A camera rides beside the nozzle of a water cannon in a milled aluminium box, open on one side. Close that side. Coordinates are from one corner of the box's flat rim.
- Rim outline: (0, 0), (0, 120), (99, 120), (99, 42), (57, 0), corners rounded by 4.
- The rim is 11 wide. A foam gasket 3 thick lies in a 2 deep rebate along its inner edge.
- M3 threads, 7 deep, at (6, 6), (6, 114), (93, 114) and (94, 46).
- Constant spray, IP65, and knocks from rubble.
- It is opened to change the camera.
- 100 needed a year.

The rebate already sets the gasket's squeeze, a third of its thickness, once the lid lies flat on the rim. So the lid only has to be flat and stay flat between four screws, the longest gap being 108 mm.

A plain 3 mm sheet does that, with no ribs or folds. It follows the rim's outline, sloping corner included, so no edge stands out to catch on rubble. With M3 × 8 screws, 3 mm leaves 5 in the threads, which end before the bottom of the holes.

I choose aluminium 5052: it stands up to constant wetting, and against an aluminium box it sets up no corrosion couple. It is laser cut with four 3.4 mm clearance holes, then painted. IP65 still has to be shown by a spray test.

The part in FreeCAD (millimetres):

```python
"""Camera box lid, drawn from the barrel's axis. The rim's corner (0, 0) is at x = -59, z = 165; from there the rim's first
coordinate runs toward -x and its second toward +z. The lid lies on the rim at y = -36, and its outside looks toward -y."""

import FreeCAD as App
import Part
from FreeCAD import Vector

BOX_X = (-158, -59)
BOX_Z = (165, 285)
BOX_W = 36
BOX_CHAMFER = 42
BOX_LID_T = 3
CLEAR = {3: 3.4, 4: 4.5, 5: 5.5, 6: 6.6, 8: 9, 10: 11, 12: 13.5, 16: 18}
LEFT = Vector(0, -1, 0)


def drill(shape, points, way, d, depth):
    return shape.cut([Part.makeCylinder(d / 2, depth, p, way) for p in points])


def box_outline(y):
    (x0, x1), (z0, z1) = BOX_X, BOX_Z
    cut = BOX_CHAMFER
    points = [(x1, z0), (x1, z1), (x0, z1), (x0, z0 + cut), (x0 + cut, z0)]
    return Part.Face(Part.makePolygon([Vector(x, y, z) for x, z in points + points[:1]]))


BOX_SCREWS = [(x, z) for x in (BOX_X[0] + 6, BOX_X[1] - 6) for z in (BOX_Z[1] - 6,)] + [(BOX_X[1] - 6, BOX_Z[0] + 6), (BOX_X[0] + 5, BOX_Z[0] + BOX_CHAMFER + 4)]

part = box_outline(-BOX_W).extrude(LEFT * BOX_LID_T)
corners = [e for e in part.Edges if e.BoundBox.YLength > BOX_LID_T / 2]
part = part.makeFillet(4, corners)
part = drill(part, [Vector(x, -BOX_W, z) for x, z in BOX_SCREWS], LEFT, CLEAR[3], BOX_LID_T)

result = part
Part.show(result)
```
